When someone lifts a stage robot by its head, the head's tail swings down and must land on a crosswise stop before the drive is forced. The stop spans two upright 5 mm plates whose inner faces are 108 mm apart, and which it should also hold at that distance. Each plate has a countersunk M3 hole on the stop's axis, for a screw that reaches 7 mm past the inner face. The tail is 70 mm wide and lands midway between the plates with about 133 N. A bought rubber hose, 7.5 mm bore, 12 mm outside and 76 mm long, covers the middle as a cushion and must not slide. Indoor use; one a year.

This is a beam that also works as a spacer, so its length and its square ends matter most. I take drawn 8 mm bar in 6061-T6, face both ends in the lathe to 108 mm, and leave the drawn surface as it is.

The hose has a 7.5 mm bore, so it stretches by 0.5 mm over the bar and grips without glue. Chamfers of 0.4 mm at the ends help it on.

Each end has an M3 thread 9 mm deep in an 11 mm drilling, which leaves 2 mm beyond the screw's tip.

With 133 N spread over the tail's 70 mm, the moment at the middle is 66.5 × (54 − 17.5) = 2,430 N mm. On 8 mm round bar that is 48 MPa, far below the yield of 6061-T6, so steel would only add weight.

CAD program (FreeCAD, mm):

```python
"""Tilt stop bar."""

import FreeCAD as App
import Part
from FreeCAD import Vector

SIDE_T = 3
TOWER_W = 124
INSIDE = TOWER_W / 2 - SIDE_T
POST_T = 5
PIVOT_EDGE = 0.4
TILT_BAR_D = 8
TILT_BAR_THREAD = 9
TILT_BAR_DRILLED = 11
TILT_BAR_L = 2 * (INSIDE - POST_T)


def turned_body(profile):
    """A body of revolution about z, from (radius, z) corners."""
    points = [Vector(r, 0, z) for r, z in profile]
    face = Part.Face(Part.makePolygon([*points, points[0]]))
    return face.revolve(Vector(0, 0, 0), Vector(0, 0, 1), 360)


tap_hole = turned_body([(0, 0), (1.25, 0), (1.25, TILT_BAR_DRILLED), (0, TILT_BAR_DRILLED + 0.75)])
thread = Part.makeCylinder(3 / 2, TILT_BAR_THREAD)

bar = Part.makeCylinder(TILT_BAR_D / 2, TILT_BAR_L)
bar = bar.makeChamfer(PIVOT_EDGE, [e for e in bar.Edges if isinstance(e.Curve, Part.Circle)])
for tool in (thread, tap_hole):
    bar = bar.cut(tool)
    bar = bar.cut(tool.mirror(Vector(0, 0, TILT_BAR_L / 2), Vector(0, 0, 1)))

result = bar.removeSplitter()
Part.show(result)
```
